Each of the four belt axes in a dispensing gantry finds its zero with a slotted optical sensor. This part interrupts the beam. Yearly need: 800.

Measure heights from the channel floor, and lengths from the middle of the belt anchor that carries the flag. The anchor is 26 mm long. Two M3 screws pass through its rear face at heights 3.7 and 22.3 mm, and the carriage's underside is at 26 mm.

At the end of normal travel the sensor's base begins 23.5 mm from the anchor's middle, and its slot runs from 31 to 37 mm. The slot is 5 mm wide, open at the top and both ends, with its floor at 3.5 mm and its top at 12 mm. Its centre plane is the flag's own.

In an overrun the carriage goes up to 9 mm further. Nothing may strike the sensor then.

The anchor itself must never reach the sensor. After a 9 mm overrun its end is at 13 + 9 = 22 mm, 1.5 mm short of the sensor's base. So a long, thin arm does the reaching: it ends 35 mm from the anchor's middle, 4 mm into the slot at the end of travel, and simply runs on through the slot in an overrun.

The arm is 6 mm high, from 5 to 11 mm above the floor. That leaves 1.5 mm below it and 2 mm on either side in the 5 mm slot. A 10 mm wide strip with two 3.4 mm holes goes under the heads of the anchor's screws, so the flag needs none of its own.

Flat 1 mm steel, laser-cut and zinc-plated, is opaque and stiff enough for an arm of 30 mm. There are no bends to set, and the blank can be turned over for an axis that homes the other way.

The model, in FreeCAD:

```python
"""Home flag, drawn flat: x runs from the anchor's middle towards the sensor, y is the height. The channel floor is at y = 6."""

import FreeCAD as App
import Part
from FreeCAD import Vector

Z = Vector(0, 0, 1)
CLEARANCE = {3: 3.4, 4: 4.5, 5: 5.5, 6: 6.6, 8: 9}
BELT_Z = 19
ANCHOR_BOTTOM = 11
CLAMP_SCREWS_Z = (9.7, 28.3)
TONGUE_W, TONGUE_Z = 10, 6.6
FLAG_T, FLAG_REACH = 1, 35  # from the middle of the anchor; in an overrun only the flag reaches the sensor, and runs through it


def drilled(shape, points, way, d, depth):
    return shape.cut([Part.makeCylinder(d / 2, depth, p, way) for p in points])


def prism(points, z, amount, r):
    corners = [Vector(x, y, z) for x, y in points]
    outline = Part.makePolygon(corners + corners[:1])
    solid = Part.Face(outline).extrude(Z * amount)
    upright = [e for e in solid.Edges if abs(e.Vertexes[0].Z - e.Vertexes[-1].Z) > amount / 2]
    return solid.makeFillet(r, upright)


w, tip, low, high = TONGUE_W / 2, FLAG_REACH, ANCHOR_BOTTOM, 2 * BELT_Z - TONGUE_Z
flag = prism([(-w, TONGUE_Z), (w, TONGUE_Z), (w, low), (tip, low), (tip, low + 6), (w, low + 6), (w, high), (-w, high)], -FLAG_T / 2, FLAG_T, 1)
flag = drilled(flag, [Vector(0, z, -FLAG_T / 2) for z in CLAMP_SCREWS_Z], Z, CLEARANCE[3], FLAG_T)

result = flag
Part.show(result)
```
